Design the long edge member of a vehicle's aluminium load deck. The 2.5 mm deck plate is welded on top of it, and a sponge gasket is glued below.

Positions run along the outer face from the sensor arch's middle. The face ends 974 mm aft and 938 mm forward. There it is welded to the next edge members, which turn inward by 41.5° and 63.2°.

A 3 mm rim strip is held by M6 × 12 screws at ±170, ±350, ±530, ±710 and ±890. The arch's foot, a flat plate 250 mm wide and 5 mm thick, takes M8 × 25 screws at ±35 and ±100. A strip 236 mm long and 1.5 mm thick lies behind the foot, which must still sit flat on the face. Allow for someone pushing the arch's top fore or aft with 500 N, 760 mm above the screws. Outdoor use, 60 a year.

The bar has to be weldable to an aluminium deck and thick enough to hold threads, so it is solid 20 × 20 mm 6061-T6, sawn to length. The mitres halve each corner: 20.7° off square aft and 31.6° forward.

The rim's M6 holes are blind, tapped 11 mm deep. The screws reach 9 mm past the strip, and a blind hole leaves no leak path into the hull. The arch's four M8 threads go right through, so their screws are set with thread locker, which also seals them.

The strip behind the foot needs a pocket, or the foot would rock on it. I rout a recess 1.5 mm deep and 240 mm long, 4 mm longer than the strip. The 250 mm foot still bears on the full face at both ends.

That leaves 18.5 mm of M8 thread, 2.3 diameters. A 500 N push puts 190 N m on each foot, or about 0.85 kN across each outer screw, which is little for an M8.

The model, in OpenSCAD:

```openscad
/* Side bar. */

$fn = 96;
eps = 0.01;

SIDES = [1, -1];
PITCH = 1;  // M6, ISO 261 coarse
DECK_X = 530;
DECK_SIDE = [[461, -1052], [DECK_X, -974], [DECK_X, 938], [324, 1042]];
BAR = 20;
FOOT_BOLTS = [-100, -35, 35, 100];
FOOT_BOLT_HOLE = 8;
FOOT_LIP_T = 1.5;
FOOT_RECESS = 240;
SIDE_SCREWS = [for (s = SIDES, k = [0:4]) s * (170 + 180 * k)];


function heading(a, b) = atan2(b.y - a.y, b.x - a.x);

// How much shorter an edge bar is on its inside, at the deck's corner b.
function mitre(a, b, c) = BAR * tan((heading(b, c) - heading(a, b)) / 2);


// A blind tapped hole down from the origin, drilled three pitches deeper.
module tapped(size, depth) {
    core = (size - PITCH) / 2;
    floor_z = depth + 3 * PITCH;
    rotate_extrude()
        polygon([
            [0, eps], [size / 2, eps], [size / 2, -depth], [core, -depth],
            [core, -floor_z], [0, -floor_z - core / tan(59)]
        ]);
}


// Along x, with its outer face at y = 0.
module edge_bar() {
    start = DECK_SIDE[1].y;
    end = DECK_SIDE[2].y;
    cut0 = mitre(DECK_SIDE[0], DECK_SIDE[1], DECK_SIDE[2]);
    cut1 = mitre(DECK_SIDE[1], DECK_SIDE[2], DECK_SIDE[3]);
    difference() {
        linear_extrude(BAR, center = true)
            polygon([[start, 0], [end, 0], [end - cut1, BAR], [start + cut0, BAR]]);
        for (x = SIDE_SCREWS)
            translate([x, 0, 0])
                rotate([90, 0, 0])
                    tapped(6, 11);
        for (x = FOOT_BOLTS)
            translate([x, -eps, 0])
                rotate([-90, 0, 0])
                    cylinder(d = FOOT_BOLT_HOLE, h = BAR + 2 * eps);
    }
}


difference() {
    edge_bar();
    cube([FOOT_RECESS, 2 * FOOT_LIP_T, BAR + 2 * eps], center = true);
}
```
